Design the inlet end of a tuned exhaust pipe for a small two-stroke engine. It widens the gas path from a flexible hose to the pipe's barrel.

Datum: the hose end of the pipe, on its axis. A corrugated steel hose with a 28.6 mm bore pushes on over 18 mm and is squeezed by a worm-drive clip. The barrel starts 185 mm along the axis: aluminium 6061 tube, 60.3 mm across with a 0.9 mm wall. That joint must be gas-tight and permanent.

The gas pulses at up to 0.3 bar. The pipe hangs in the open airstream, so it is cooled outside but sees rain and stones. Keep it light, and avoid steps that would disturb the gas. Four per aircraft; we build 24 aircraft, so 96 a year.

Pressure hardly matters here: 0.03 MPa × 30 / 0.91 gives 1 MPa round the wide end. The wall follows from the joint. I make it 0.91 mm, so it matches the barrel's 0.9 mm and both edges melt alike under a TIG torch.

The part is round and 96 a year is a small number, so it is spun over a mandrel from 5052, which forms and welds well. The step from 28.6 to 60.3 mm is large, so it takes three stages with annealing between.

A straight neck, 35 mm long, gives the hose its 18 mm and leaves room for the clip. The wall then opens at 6.3° to the axis, without a step. The last 6 mm are cylindrical and meet the barrel squarely.

At the inlet a small inward lip remains, with a 23 mm hole. It keeps the thin neck round under the clip, but leaves a 1.9 mm step in the gas path.

The model, in CadQuery:

```python
"""Pipe cone."""

import cadquery as cq

PIPE_D = 60.325
SPUN_WALL = 0.91
CONE_L = 185
NECK_L = 35
NECK_D = 28.575


def spun_profile(outside, wall):
    """The mandrel's line under an outside that runs from the flat end's rim to the mouth, as (radius, z)."""
    points = [cq.Vector(p) for p in [(0, outside[0][1]), *outside]]
    legs = [(b - a).normalized() for a, b in zip(points, points[1:])]
    normals = [cq.Vector(-leg.y, leg.x) for leg in legs]
    inside = []
    for k, (r, z) in enumerate(outside):
        n = sum(normals[k:k + 2], cq.Vector()).normalized()
        step = wall / n.dot(normals[k])
        inside.append((r + n.x * step, z + n.y * step))
    inside[-1] = (outside[-1][0] - wall, outside[-1][1])
    return inside


def spun(outside, wall, hole):
    """A spun cup with its flat end on z = 0 and its mouth up."""
    inside = spun_profile(outside, wall)
    return (
        cq.Workplane("XZ")
        .polyline(outside + inside[::-1] + [(hole / 2, wall), (hole / 2, 0)])
        .close()
        .revolve(360, (0, 0, 0), (0, 1, 0))
    )


CONE_LINE = [(NECK_D / 2 - 2, 0), (NECK_D / 2 - 0.6, 0.6), (NECK_D / 2, 2), (NECK_D / 2, NECK_L), (PIPE_D / 2, CONE_L - 6), (PIPE_D / 2, CONE_L)]
CONE_MOUTH = 23

result = spun(CONE_LINE, SPUN_WALL, CONE_MOUTH)
```
